Each drive tray carries printed identification on the upper face of its handle, where a technician reads it with the tray pulled out. The place for it is a recess in black polycarbonate, 39.1 mm long, 6.5 wide and 0.15 deep, open along the handle's back edge. Neighbouring trays slide past less than 1 mm above that face and must not catch the label. It is applied by hand, sees warm indoor air and fingers, and is needed 200,000 times a year.

The recess is only 0.15 mm deep, so the label is 0.1 thick polyester film with its own adhesive. It lies 0.05 below the handle's face, out of the way of a passing tray. White film gives dark print good contrast.

At 36.6 × 5.3 it leaves 2.5 of the recess's length and 1.2 of its width free, enough to place it by hand without an edge riding up on the wall. The corners have 0.7 radius, because sharp ones lift first under a finger. A steel-rule die cuts it from the roll.

The model, in OpenSCAD:

```openscad
// Top label.

$fn = 96;

label_t = 0.1;
top_label = [36.6, 5.3, 0.7];
length = top_label[0];
width = top_label[1];
radius = top_label[2];

linear_extrude(height = label_t)
    offset(r = radius)
        square([length - 2 * radius, width - 2 * radius], center = true);
```
